- Purpose: fixes the corner of a robot's thin cover to its base plate, with nothing to be seen from outside.
- Cover: ABS, 2.5 thick. At the corner its inner face has a radius of 125 and leans in by 1.5° as it rises. Its lower edge ends 0.5 above the base plate.
- Base plate: flat on top, which is the datum. An M4 screw comes up through it and reaches 8 above it. The screw's axis is 10 from the cover's inner face.
- The cover comes off for service many times in the robot's life.
- Load: somebody lifts the 18 kg robot by the cover and two corners take it, about 90 N each.
- Four per robot, 2,400 a year, all corners alike.

A screw through the cover would show, so the block is glued inside it. ABS bonds well to the ABS cover, and 2,400 a year pay for a small injection mould.

The glue face follows the cover: 125 mm radius, leaning 1.5°. It is 24 wide and 14 high, of which the cover meets all but the lowest 0.5. That gives about 320 mm² of bond, so 90 N means 0.28 N/mm² in shear, and its 10 mm lever adds at most about 1.3 N/mm² of pull at the bond's edge.

The screw needs a thread that lasts, so the boss has a tapered hole, 5.7 to 5.45 mm, for a heat-set brass insert M4 x 8, which the screw fills. The usual M4 x 8 insert needs 5.6 mm: a 5 mm hole would be about 0.6 mm too small, and the insert would squeeze out too much ABS and strain the boss. The boss is 10 mm across at its foot, which leaves 2.1 mm round the hole; 9 mm would leave only 1.6.

A solid block would sink and pull the glue face hollow. Instead a curved pad 2.3 to 2.9 thick and the boss are joined by one 2.5 mm rib, with 0.8 mm fillets at its roots. Every face has draft, so the mould opens straight.

The model, in FreeCAD:

```python
"""Shell block."""

import math
import FreeCAD as App
import Part
from FreeCAD import Vector

SHELL_WALL = 2.5
SHELL_DRAFT = 1.5
BLOCK_REACH = 10
BLOCK_H = 14
BLOCK_W = 24
BLOCK_R = 125
BLOCK_BOSS = 10


def tapered(x_min, x_max, width, taper):
    """A block of the block's height on z = 0, centred on y, its four sides leaning in by taper degrees."""
    inset = BLOCK_H * math.tan(math.radians(taper))
    wedge = Part.makeWedge(
        x_min, 0, -width / 2, -width / 2 + inset, x_min + inset,
        x_max, BLOCK_H, width / 2, width / 2 - inset, x_max - inset,
    )
    return wedge.rotated(Vector(0, 0, 0), Vector(1, 0, 0), 90)


def block_hole():
    """The hole of a shell block: the tapered seat of a heat-set insert M4 x 8."""
    return Part.makeCone(5.7 / 2, 5.45 / 2, BLOCK_H)


lean = BLOCK_H * math.tan(math.radians(SHELL_DRAFT))

# the glue face follows the shell's corner
centre = Vector(BLOCK_REACH - BLOCK_R, 0, 0)
outer = Part.makeCone(BLOCK_R, BLOCK_R - lean, BLOCK_H, centre)
inner = Part.makeCone(BLOCK_R - SHELL_WALL - lean, BLOCK_R - SHELL_WALL - lean / 2, BLOCK_H, centre)
# half a turn keeps the cones' seams out of the block
wall = outer.cut(inner).rotated(centre, Vector(0, 0, 1), 180)
wall = wall.common(tapered(-1.5 * BLOCK_REACH, 1.5 * BLOCK_REACH, BLOCK_W, SHELL_DRAFT))

rib = tapered(0, BLOCK_REACH - 1, SHELL_WALL, 1)
boss = Part.makeCone(BLOCK_BOSS / 2, BLOCK_BOSS / 2 - lean / 2, BLOCK_H)
block = wall.multiFuse([rib, boss]).removeSplitter()

# the rib's roots
roots = [
    e for e in block.Edges
    if e.BoundBox.ZLength > BLOCK_H - 0.1 and 0.5 < abs(e.CenterOfMass.y) < SHELL_WALL
]
block = block.makeFillet(0.8, roots)

result = block.cut(block_hole())
Part.show(result)
```
